- Cover for an electrical box under the deck of a greenhouse carrier.
- Datum: the centre of the box, at its rim.
- The box measures 500 × 280 mm outside; its rim is a bare 2 mm sheet edge.
- Four pillars with M6 threads stand inside at ±200 × ±110 mm, their tops 2 mm above the rim. Sealing washers, 16 mm across, go under the screw heads.
- A foam seal, 504 × 284 mm outside, sits between cover and rim.
- Room: 310 mm between two deck beams, 590 mm between rails; deck 40 mm above the rim.
- Water drips through the deck's joints. The box must reach IP54, and a mechanic must open it with one hand tool.
- Two per carrier, 300 a year.

Water comes from above, so the cover is a shallow tray turned upside down, whose skirt hangs outside the box. It is folded from 2 mm 5052, which bends without cracking, doesn't rust and is light to lift off; powder coat protects it from the fertiliser.

Outside it measures 512 × 292 mm. That leaves 4 mm between skirt and box, room for the foam seal, and 9 mm to each deck beam. The skirt is 16 mm high overall and reaches 12 mm below the rim, so drips fall clear of the joint.

Four 6.6 mm holes meet the pillars. The lid is screwed down hard onto them, and their height sets the seal's squeeze, not the mechanic's arm. The skirt's corners stay open; they lie outside the seal, so they need no weld.

The model, in OpenSCAD:

```openscad
// Lid, drawn upside down: z = 0 is its top face, which lies 4 mm above the box's rim in use, and the skirt points to +z.

$fn = 96;

SIDES = [1, -1];
LONG_X = 200;
BOX = [500, 280, 126];
BOX_T = 2;
LID_H = 16;
LID_GAP = 4;
MOUNT_Y = 110;
MOUNTS = [for (a = SIDES, b = SIDES) [a * LONG_X, b * MOUNT_Y]];
CLEAR_M6 = 6.6;
eps = 0.01;

function arc(c, r, from, to, n = $fn / 4) =
    [for (i = [0:n]) let (a = from + (to - from) * i / n) c + r * [cos(a), sin(a)]];

// The section of a folded sheet of outer size w x h, with inner bend radius t.
module folded(w, h, t) {
    bend = [w / 2 - 2 * t, 2 * t];
    polygon(concat(
        [[-w / 2, h]],
        arc([-bend.x, bend.y], 2 * t, 180, 270),
        arc(bend, 2 * t, 270, 360),
        [[w / 2, h], [w / 2 - t, h]],
        arc(bend, t, 360, 270),
        arc([-bend.x, bend.y], t, 270, 180),
        [[-w / 2 + t, h]]
    ));
}

// The floor with two opposite walls, which run on towards the corners above the bends.
module fold(across, along, h, t) {
    rotate([90, 0, 0])
        linear_extrude(along - 4 * t, center = true)
            folded(across, h, t);

    wall_l = along - 2 * t - 0.4;
    for (s = SIDES)
        translate([s * (across - t) / 2 - t / 2, -wall_l / 2, 2.5 * t])
            cube([t, wall_l, h - 2.5 * t]);
}

// A tray of outer size w x l x h, folded from one sheet, with its floor's underside on z = 0.
module pan(w, l, h, t) {
    fold(w, l, h, t);
    rotate([0, 0, 90])
        fold(l, w, h, t);
}

difference() {
    pan(BOX.x + 2 * (LID_GAP + BOX_T), BOX.y + 2 * (LID_GAP + BOX_T), LID_H, BOX_T);

    for (spot = MOUNTS)
        translate([spot.x, spot.y, -eps])
            cylinder(d = CLEAR_M6, h = BOX_T + 2 * eps);
}
```
